In a telescopic lift, a motor 52 mm across and 140 mm high stands upright and turns a ball screw above it. This part joins the ball nut to the moving stage plate, which must come down to the motor's foot, taken as zero. With the lift closed, the nut's shoulder is 184 mm up and faces upwards; above it the nut has a 12 mm long M26 x 1.5 thread, and its body below is 32 mm across. The stage plate is 10 mm thick, lies at zero and may be recessed from below by half its thickness, but nothing may stand out underneath. Above the plate a sliding profile passes 34.5 mm from the screw's axis. The drive can push up with 3.6 kN, and its screw has a 5 mm lead. 300 a year.

The plate has to sink past the motor while the nut stays above it, so the link between them is a bell over the motor. I turn it from 6061-T6 bar: round inside and out, with a thread that must run true to the bore.

The bore is 55 mm, 1.5 mm clear of the motor all round. The outside is 67 mm, which leaves 1 mm to the sliding profile. The 6 mm wall between them has 1,150 mm² and carries 3.6 kN at about 3 MPa.

The nut's shoulder pushes up against a 12 mm thick top, threaded M26 x 1.5. At the bottom an 84 mm flange, 5 mm thick, lies in the plate's recess, so the plate rests on it and no screw carries the lift. Four countersunk M3 screws only stop it turning. The screw's torque is about 3 N·m, or 80 N shared between them.

The model, in FreeCAD:

```python
"""Nut bell. The stage plate lies on its flange; the screws only keep it from turning."""

import math
import FreeCAD as App
import Part
from FreeCAD import Vector

CLEARANCE = {2.5: 2.9, 3: 3.4, 4: 4.5, 5: 5.5, 6: 6.6, 8: 9, 10: 11, 12: 13.5}
LIFT_MOTOR = (26, 140)
BALL_NUT = (16, 40)
NUT_NOSE = 12
NUT_THREAD = 26
NUT_SEAT = LIFT_MOTOR[1] + 4 + BALL_NUT[1]
BELL_RADIUS = 33.5
BELL_FLANGE = (42, 5)


def polar(radius, angle):
    return radius * math.cos(math.radians(angle)), radius * math.sin(math.radians(angle))


def circle_of(radius, count, start=0):
    return [polar(radius, start + 360 * k / count) for k in range(count)]


def cleared(points, m, depth):
    """Cutters for countersunk clearance holes that go up from z = 0."""
    sink = 2.24 * m
    cutters = []
    for x, y in points:
        mouth = Vector(x, y, -1)
        cutters.append(Part.makeCylinder(CLEARANCE[m] / 2, depth + 2, mouth))
        cutters.append(Part.makeCone(sink / 2 + 1, 1, sink / 2, mouth))
    return cutters


BELL_SCREWS = circle_of((BELL_RADIUS + BELL_FLANGE[0]) / 2, 4, 45)
BELL_LENGTH = NUT_SEAT + NUT_NOSE
BELL_BORE = LIFT_MOTOR[0] + 1.5
BELL_HOLES = cleared(BELL_SCREWS, 3, BELL_FLANGE[1])

flange = Part.makeCylinder(*BELL_FLANGE)
body = Part.makeCylinder(BELL_RADIUS, BELL_LENGTH)
bell = flange.fuse(body).removeSplitter()

bell = bell.cut(Part.makeCylinder(BELL_BORE, NUT_SEAT + 1, Vector(0, 0, -1)))
bell = bell.cut(Part.makeCylinder(NUT_THREAD / 2, BELL_LENGTH + 2, Vector(0, 0, -1)))
for hole in BELL_HOLES:
    bell = bell.cut(hole)

result = bell.removeSplitter()
Part.show(result)
```
